- Belly door of a toy car's battery bay. IEC 62115: it opens only with a tool, and the screw stays with it.
- Datum: rear left corner of the recess, belly face; x right, y forward, z up into the car; mm.
- Recess: 62.8 x 25.7, 1.5 deep, with a round-ended tongue, 8 wide, about (51.9, 30.8). Above that point a 7.9 pocket goes up to z 3.5.
- Screw: M2.5 x 8, threaded on its last 3, waist 1.8, head 4.5 x 1.8. Its insert starts at z 6.7.
- Rear edge: windows 6.6 wide at x 14.9 and 46.9, open to z 4.1. Behind them, from y -1.55 to a wall at y -3.5, lies a floor with its top at z 1.5.
- Battery: 14.6 across, 52 long, 18 g, along x with its axis at y 7.5. It rests on the door, pressed down by foam, and must not roll forward; free to y 17.
- Nothing may stand below the belly. 200,000 a year.

Two tabs on the rear edge and one screw at the front hold the plate at three points. The door is a 1.5 mm ABS plate, 0.25 mm smaller than the recess all round. The tabs, 6 mm wide and 1.2 mm thick, tilt in through the windows and hook 1.5 mm over the floor behind.

At the tongue a boss rises to z 3.5. The screw's head sinks into it and ends 0.3 mm inside the belly. Under the head, 1.4 mm of plastic has a 2.1 mm hole. The 2.5 mm thread is driven through once; after that the 1.8 mm waist turns freely and the thread can't fall back. Undone, it lies in the gap below the insert.

Two ribs with 45 degree faces stand 3 mm high in front of the battery and stop it from rolling forward. Four shallow grooves in the outer face give the thumb a grip. All of it draws straight up and down, so the mould needs no slide.

The part in build123d (millimetres):

```python
"""Battery door, drawn in its place in the car: the brief's datum lies at (-31.9, 34.7, 4.5), with the axes the same way."""

import math
from build123d import *

WALL = 1.5
THIN = 1.2
DRAFT = 0.6  # degrees
FLOOR_Z = 4.5
DECK_Z = FLOOR_Z + WALL
BAY = (-31, 30, 34.7, 59.5, 22)  # inside: left, right, rear, front, ceiling
CELL_ROOM = (55.2, 17)  # its share for any protected 14500 pack; the rest takes the leads and plugs
CELL_WEDGES = (-19, 11)  # on the door: they nudge it against the rear wall
DOOR_LEDGE = 0.9
DOOR_TABS = (-17, 15)
DOOR_SCREW = (20, 65.5, 8)
CAPTIVE = {"d": 2.5, "pitch": 0.45, "length": 8, "thread": 3, "waist": 1.8, "head": (4.5, 1.8)}  # the door's screw
CAPTIVE_HOLE = 2.1  # the thread is run through it once, and can't drop back
CELL = (14.6, 52)
CELL_AT = (BAY[0] + CELL_ROOM[0] - CELL[1] - 0.1, BAY[2] + 0.2 + CELL[0] / 2, DECK_Z + CELL[0] / 2)


def level(z, way=1, x=0, y=0):
    return Plane((x, y, z), (1, 0, 0), (0, 0, math.copysign(1, way)))


def outline(points, r=0, grow=0):
    with BuildSketch() as sketch:
        add(Face(Wire.make_polygon(points if Face(Wire.make_polygon(points)).normal_at().Z > 0 else points[::-1])))
        if grow:
            offset(amount=grow, kind=Kind.INTERSECTION)
        if r:
            fillet(sketch.vertices(), r)
    return sketch.sketch


def prism(sketch, plane, depth, draft=0):
    with BuildPart() as solid:
        with BuildSketch(plane):
            add(sketch)
        extrude(amount=depth, taper=draft)
    return solid.part


def cone(d, plane, length, draft=DRAFT):
    """A round boss, d across at its tip, that widens toward the plane."""
    return Solid.make_cone(d / 2 + length * math.tan(math.radians(draft)), d / 2, length, plane) if draft else Solid.make_cylinder(d / 2, length, plane)


def post(x, y, d, root, tip, draft=DRAFT):
    return cone(d, level(root, tip - root, x, y), abs(tip - root), draft)


def door_plan(grow):
    left, right, rear, front, _ = BAY
    x, y, _ = DOOR_SCREW
    with BuildSketch() as plan:
        add(outline([(left - DOOR_LEDGE - grow, rear - grow), (right + DOOR_LEDGE + grow, rear - grow), (right + DOOR_LEDGE + grow, front + DOOR_LEDGE + grow), (left - DOOR_LEDGE - grow, front + DOOR_LEDGE + grow)]))
        with Locations((x, y)):
            Circle(4 + grow)
            Rectangle(8 + 2 * grow, y - front, align=(Align.CENTER, Align.MAX))
    return plan.sketch


x, y, seat = DOOR_SCREW
rear = BAY[2]
with BuildPart() as door:
    add(prism(door_plan(-0.25), level(FLOOR_Z), WALL, DRAFT))
    add(post(x, y, 7.1, FLOOR_Z + 0.5, seat))
    add([post(x, y, CAPTIVE["head"][0] + 0.3, FLOOR_Z, seat - 1.4), post(x, y, CAPTIVE_HOLE, FLOOR_Z, seat, 0)], mode=Mode.SUBTRACT)
    for tab in DOOR_TABS:
        add(prism(outline([(rear + 1.6, DECK_Z), (rear + 1.6, DECK_Z + THIN), (rear - 2.7, DECK_Z + THIN), (rear - 3.1, DECK_Z + 0.8), (rear - 3.1, DECK_Z)]), Plane.YZ.offset(tab - 3), 6))
    toe = CELL_AT[1] + CELL[0] / 2 * math.tan(math.radians(22.5)) + 0.15
    for rib in CELL_WEDGES:
        add(prism(outline([(toe, DECK_Z), (toe + 4.3, DECK_Z), (toe + 4.1, DECK_Z + 3), (toe + 3, DECK_Z + 3)]), Plane.YZ.offset(rib), THIN))
    with BuildSketch(level(FLOOR_Z)):  # grip
        with Locations((x, BAY[3] - 6)):
            with GridLocations(0, 2.5, 1, 4):
                SlotOverall(12, 1)
    extrude(amount=0.3, mode=Mode.SUBTRACT)

result = door.part
```
